- A small lever or link has to swing freely on a fixed seat, in the control linkages of an unmanned helicopter. This part is what it swings on.
- The lever's eye: 4 mm thick, 4.0 mm bore, in aluminium or nylon.
- The seat: a flat face of aluminium 6061-T6 with an M2.5 thread square to it. At one of the six, a 0.5 mm washer lies on that face. An M2.5 × 10 cap screw, head 4.5 mm across, comes from the eye's free side.
- The screw must be fully tight while the eye still turns, with about 0.1 mm of end play.
- Worst load: 350 N across the axis, when a servo stalls.
- Motion: swings of up to 45° each way, in dust and salt spray.
- Six in each aircraft, 180 a year.

The screw must clamp something other than the eye, so the bush is a sleeve slightly longer than the eye is thick: 4.1 mm against 4.0. That difference is the end play.

The outside is 3.97 mm, which leaves 0.03 mm in the bore. At 350 N the eye bears 350 / (3.97 × 4) = 22 MPa. The 2.6 mm hole passes the M2.5 screw and leaves a wall of about 0.7 mm.

The foot's edges, inside and out, are almost sharp: they are broken by 0.05 mm at most. That leaves a flat ring from 2.7 to 3.87 mm across, which is 6.0 mm². An M2.5 screw of class 8.8 pulls with about 1500 N, so the ring presses on the seat with 1500 / 6.0 = 250 MPa, and 6061-T6 yields at about 275. With 0.2 mm chamfers, as on the bush's other edges, the ring would be 2.94 mm² and press with 510 MPa: the foot could sink in and use up the end play.

The screw head is only 4.5 mm across and would barely overlap the eye. A flange 6.5 mm across and 0.9 mm thick, in one piece with the sleeve, keeps the eye on.

It is turned complete from stainless 303 bar, which cuts cleanly at this size and needs no plating that would wear off.

The model, in FreeCAD:

```python
"""Pivot bush."""

import math
import FreeCAD as App
import Part
from FreeCAD import Vector

EYE, EYE_PLAY = 4, 0.05  # thickness of an eye that turns on a pivot bush, and its play each side
EYE_SEAT = EYE / 2 + EYE_PLAY

bore, foot, head = 2.6 / 2, 3.97 / 2, 6.5 / 2
shoulder, top = 2 * EYE_SEAT, 5
edge = 0.2

# The foot's edges are broken by 0.05 at most, so that it doesn't sink into its seat
radius = 0.05
mid = radius * (1 - math.sqrt(0.5))

inner_round = Part.Arc(
    Vector(bore, 0, radius),
    Vector(bore + mid, 0, mid),
    Vector(bore + radius, 0, 0),
).toShape()
sole = Part.LineSegment(Vector(bore + radius, 0, 0), Vector(foot - radius, 0, 0)).toShape()
outer_round = Part.Arc(
    Vector(foot - radius, 0, 0),
    Vector(foot - mid, 0, mid),
    Vector(foot, 0, radius),
).toShape()

# The head's square outer edges get a chamfer
sides = Part.makePolygon([
    Vector(foot, 0, radius),
    Vector(foot, 0, shoulder),
    Vector(head - edge, 0, shoulder),
    Vector(head, 0, shoulder + edge),
    Vector(head, 0, top - edge),
    Vector(head - edge, 0, top),
    Vector(bore + edge, 0, top),
    Vector(bore, 0, top - edge),
    Vector(bore, 0, radius),
])

profile = Part.Face(Part.Wire([inner_round, sole, outer_round] + sides.Edges))
result = profile.revolve(Vector(0, 0, 0), Vector(0, 0, 1), 360)
Part.show(result)
```
